A spraying drone needs a lift-off cover for the electronics in its hub. Heights are from the cover's rim, in mm.
- The rim lands on a soft seal with corners at (±124, ±38), (±136, ±96), (±121, ±136) and (±52, ±176) from the hub's centre.
- Six 40 mm arm tubes leave every 60° from +x, their axes 28 up. Each wears a 6 mm thick sponge collar with an arched top, 58 wide, its crown 62 up. The cover should squeeze it by 2.
- Inside, a plate 247 x 328 (x by y), its edge following the rim's outline 12 further in, lies 55 up, and a controller 48 x 72 reaches 84.
- M5 threads wait behind the cover at nose and tail, 22 up, for hand knobs.
- It must lift straight off past all six arms.
- Sun, farm chemicals, rinsing, knocks; 300 a year.

Straight lift-off decides the shape: the openings for the arms must run down to the rim. That also lets a plain two-part mould form them, drawn along the same direction. I choose injection moulding in ASA, which stands sunlight. Thermoforming has a cheaper tool, but six arches would need trimming on every cover.

The wall is 2.5 mm. The skirt leans 5° and the arches' sides 3°, so both leave the mould freely. Each arch has a 27 mm radius against the collar's 29 mm, which gives the 2 mm squeeze.

Above 70 mm the sides turn in to a roof at 94 mm. Its inside is at 91.5 mm, 7.5 mm above the controller. Two ridges, 8 mm high, and a low hump break up the flat roof. The two 5.5 mm knob holes lie across the mould's draw, so they are drilled afterwards.

CAD program (build123d, mm):

```python
"""Canopy."""

import functools
import math
from build123d import *

ARMS = (0, 60, 120, 180, 240, 300)
SIDE_ARMS = (0, 180)
CLEAR = {3: 3.4, 4: 4.5, 5: 5.5}  # clearance holes
CLAMP_T = 10
OUTER_CLAMP_R = {angle: 106 if angle in SIDE_ARMS else 160 for angle in ARMS}
CANOPY_WALL = 2.5
CANOPY_QUARTER = [(124, 38), (136, 96), (121, 136), (52, 176)]  # corners of the rim
SKIRT_LEAN, SKIRT_H, BEVEL_LEAN, CANOPY_H = 5, 70, 57, 94
RIDGE_PLAN, RIDGE_LEANS, RIDGE_H = [(24, -30), (50, -30), (58, 118), (18, 118)], (82, 45, 50, 45), 8
HUMP_PLAN, HUMP_LEANS, HUMP_H = [(-40, 72), (40, 72), (40, 116), (-40, 116)], (68, 10, 50, 10), 6
ARCH_R, ARCH_Z, ARCH_LEAN = 27, 33, 3
KNOB_Z = 22  # above the rim


def tan(degrees):
    return math.tan(math.radians(degrees))


def cos(degrees):
    return math.cos(math.radians(degrees))


def sin(degrees):
    return math.sin(math.radians(degrees))


def inset(plan, by):
    """An anticlockwise polygon with its sides moved inward, by one amount or one for each side."""
    by = by if isinstance(by, list) else [by] * len(plan)
    sides = []
    for (x0, y0), (x1, y1), amount in zip(plan, plan[1:] + plan[:1], by):
        nx, ny = (y0 - y1) / math.hypot(x1 - x0, y1 - y0), (x1 - x0) / math.hypot(x1 - x0, y1 - y0)
        sides.append((nx, ny, nx * x0 + ny * y0 + amount))
    return [((c * e - b * f) / (a * e - b * d), (a * f - c * d) / (a * e - b * d)) for (a, b, c), (d, e, f) in zip(sides[-1:] + sides, sides)]


def faceted(plan, leans, levels, at=0, wall=0):
    """A block between two levels, whose flat sides pass through the plan at height at and lean inward as they leave it."""
    way = math.copysign(1, levels[1] - levels[0])
    with BuildPart() as block:
        for z in levels:
            with BuildSketch(Plane.XY.offset(z)):
                Polygon(*inset(plan, [way * (z - at) * tan(lean) + wall / cos(lean) for lean in leans]), align=None)
        loft(ruled=True)
    return block.part


CANOPY_PLAN = CANOPY_QUARTER + [(-x, y) for x, y in CANOPY_QUARTER[::-1]] + [(-x, -y) for x, y in CANOPY_QUARTER] + [(x, -y) for x, y in CANOPY_QUARTER[::-1]]
CANOPY_END = CANOPY_QUARTER[-1][1]
KNOB_SEAT = Plane((0, -CANOPY_END + KNOB_Z * tan(SKIRT_LEAN), KNOB_Z), x_dir=(1, 0, 0), z_dir=(0, -cos(SKIRT_LEAN), sin(SKIRT_LEAN)))


@functools.cache
def canopy_body(wall=0):
    """The canopy's outside, or with a wall the room inside it."""
    sides, top = len(CANOPY_PLAN), CANOPY_H - wall
    crease = SKIRT_H - wall * (1 / cos(BEVEL_LEAN) - 1 / cos(SKIRT_LEAN)) / (tan(BEVEL_LEAN) - tan(SKIRT_LEAN))
    with BuildPart() as body:
        add(faceted(CANOPY_PLAN, [SKIRT_LEAN] * sides, (0, crease), wall=wall))
        add(faceted(inset(CANOPY_PLAN, SKIRT_H * tan(SKIRT_LEAN)), [BEVEL_LEAN] * sides, (crease, top), SKIRT_H, wall))
        ridge = faceted(RIDGE_PLAN, RIDGE_LEANS, (top, top + RIDGE_H), CANOPY_H, wall)
        add([ridge, ridge.mirror(Plane.YZ), faceted(HUMP_PLAN, HUMP_LEANS, (top, top + HUMP_H), CANOPY_H, wall)])
    return body.part


def arch(more, below):
    """The opening over an arm, as it stands on the rim."""
    radius = ARCH_R + more
    x, z = radius * cos(ARCH_LEAN), ARCH_Z + radius * sin(ARCH_LEAN)
    foot = x + (z + below) * tan(ARCH_LEAN)
    with BuildSketch() as opening:
        with BuildLine():
            ThreePointArc((-x, z), (0, ARCH_Z + radius), (x, z))
            Polyline((x, z), (foot, -below), (-foot, -below), (-x, z))
        make_face()
    return opening.sketch


@functools.cache
def canopy_moulding():
    with BuildPart() as canopy:
        add(canopy_body())
        add(canopy_body(CANOPY_WALL), mode=Mode.SUBTRACT)
        for angle in ARMS:
            with BuildSketch(Plane.YZ.rotated((0, 0, angle)).offset(OUTER_CLAMP_R[angle] - CLAMP_T)):
                add(arch(0, 1))
            extrude(amount=60, mode=Mode.SUBTRACT)
    return canopy.part


with BuildPart() as canopy:
    add(canopy_moulding())
    with Locations(KNOB_SEAT.location, Rot(0, 0, 180) * KNOB_SEAT.location):
        Cylinder(CLEAR[5] / 2, 4 * CANOPY_WALL, mode=Mode.SUBTRACT)

result = canopy.part
```
